- A grip on the upper back of a child-sized robot, by which one handler steadies and lifts it.
- Datum: the rear face of the frame's back plate, centred between the threads; distances run backward.
- Back plate: 4 mm thick, with four M4 threads at 52 mm to each side, 9 mm above and below the middle.
- An outer shell lies over the plate, its skin 33 mm behind it. It carries no load. Round each pair of threads it has an opening 15 mm wide and 33 mm tall.
- Fingers need at least 80 x 30 mm, clear of the shell.
- Load: 320 N upward in the middle of the grip.
- Indoors, bare hands, daily use.
- 100 a year.

The shell can't carry 320 N, so the grip's two legs pass through its openings and stand on the back plate. Grip and legs are one piece, sintered in PA12 and painted: warm to the touch, and no tool is needed for 100 a year.

The bar is 16 mm high and 10 deep, with edges rounded to 3 mm. It starts 68 mm behind the plate, which leaves the fingers 35 mm to the shell and 90 mm between the legs. With its ends held by the legs, it sees about 320 x 90 / 8 = 3,600 N mm, or 10 MPa.

Each leg is an oval of 14 x 32 mm, tall in the direction of the lift. Just behind the screw floor it carries 160 N x 67 mm = 10.7 N m. With the screw wells taken off, that is about 8 MPa.

The wells run the whole length of the legs, so a long key reaches the M4 x 10 screws from behind. A 6 mm floor under the heads leaves 4 mm of screw, the plate's full thickness. A snatched lift is still to be tested.

The model, in build123d:

```python
"""Handle, in the robot's coordinates: Y runs backward, Z up. The datum on the back plate's rear face lies at (0, 40, 1046)."""

from collections import namedtuple
from functools import cache
from build123d import *
from build123d.topology import SkipClean

Thread = namedtuple("Thread", "pitch clear head counterbore countersink")
METRIC = {2: Thread(0.4, 2.4, 3.8, 4.2, None), 2.5: Thread(0.45, 2.9, 4.5, 4.8, None), 3: Thread(0.5, 3.4, 5.5, 6, 6.72),
          4: Thread(0.7, 4.5, 7, 7.5, 8.96), 5: Thread(0.8, 5.5, 8.5, 9, 11.2)}  # ISO 273, ISO 4762, ISO 10642
ADD = Mode.ADD
CUT = Mode.SUBTRACT
FAR = 1400


def outline(*corners):
    """A polygon of (u, v) or (u, v, corner radius)."""
    face = Face(Wire.make_polygon([(c[0], c[1], 0) for c in corners]))
    for u, v, radius in (c for c in corners if len(c) == 3):
        face = face.fillet_2d(radius, [face.vertices().sort_by_distance((u, v, 0))[0]])
    return face if face.normal_at().Z > 0 else -face


def oval(start, end, width):
    """A slot between two centres."""
    a, b = Vector(*start), Vector(*end)
    along = (b - a).normalized() * (width / 2)
    side = Vector(-along.Y, along.X)
    return Face(Wire([Edge.make_line(a - side, b - side), Edge.make_three_point_arc(b - side, b + along, b + side),
                      Edge.make_line(b + side, a + side), Edge.make_three_point_arc(a + side, a - along, a - side)]))


def prism(axis, sketch, start=-FAR, end=FAR):
    """A sketch drawn out along an axis. Its (u, v) are (y, z) for "x", (x, z) for "y" and (x, y) for "z"."""
    plane, way = {"x": (Plane.YZ.offset(start), (1, 0, 0)), "y": (Plane.XZ.offset(-start), (0, 1, 0)), "z": (Plane.XY.offset(start), (0, 0, 1))}[axis]
    return Solid.extrude(plane * sketch, Vector(way) * (end - start))


def pad(axis, sketch, start=-FAR, end=FAR, mode=ADD):
    add(prism(axis, sketch, start, end), mode=mode)


def spun(*profile):
    """A profile of (radius, z) revolved about Z."""
    return Solid.revolve(Plane.XZ * outline(*profile), 360, Axis.Z)


def facing(origin, normal, x_dir=None):
    """A place whose Z is the normal: screws and holes go in against it."""
    return Plane(origin, x_dir=x_dir, z_dir=normal).location


def holes(cutter, places):
    with SkipClean():
        add([place * cutter for place in places], clean=False, mode=CUT)


def counterbored_hole(d, depth, above):
    """From the face under the head: clearance below, the head's room above."""
    t = METRIC[d]
    return spun((0, above), (t.counterbore / 2, above), (t.counterbore / 2, 0), (t.clear / 2, 0), (t.clear / 2, -depth), (0, -depth))


TORSO_Y = 36
TORSO_PLATE = 4
HANDLE_X, HANDLE_Z, HANDLE_PITCH = 52, 1046, 18
HANDLE_SCREWS = [(x, HANDLE_Z + k * HANDLE_PITCH / 2) for x in (-HANDLE_X, HANDLE_X) for k in (-1, 1)]
HANDLE_Y, HANDLE_LEG, HANDLE_FLOOR = (108, 118), 14, 6  # 90 x 35 of room for the fingers


def on_back_plate(spots, lift=0):
    return [facing((x, TORSO_Y + TORSO_PLATE + lift, z), (0, 1, 0)) for x, z in spots]


def handle_legs(play=0):
    return [prism("y", oval(*HANDLE_SCREWS[k:k + 2], HANDLE_LEG + play), TORSO_Y + TORSO_PLATE, HANDLE_Y[1] - 2) for k in (0, 2)]


@cache
def make_handle():
    """It lifts the robot, so its legs pass through the shell and stand on the back plate."""
    with BuildPart() as handle:
        pad("y", oval((-HANDLE_X, HANDLE_Z), (HANDLE_X, HANDLE_Z), 16), *HANDLE_Y)
        fillet(handle.edges().filter_by(Plane.XZ), 3)
        add(handle_legs())
        holes(counterbored_hole(4, HANDLE_FLOOR, 90), on_back_plate(HANDLE_SCREWS, HANDLE_FLOOR))
    return handle.part


result = make_handle()
```
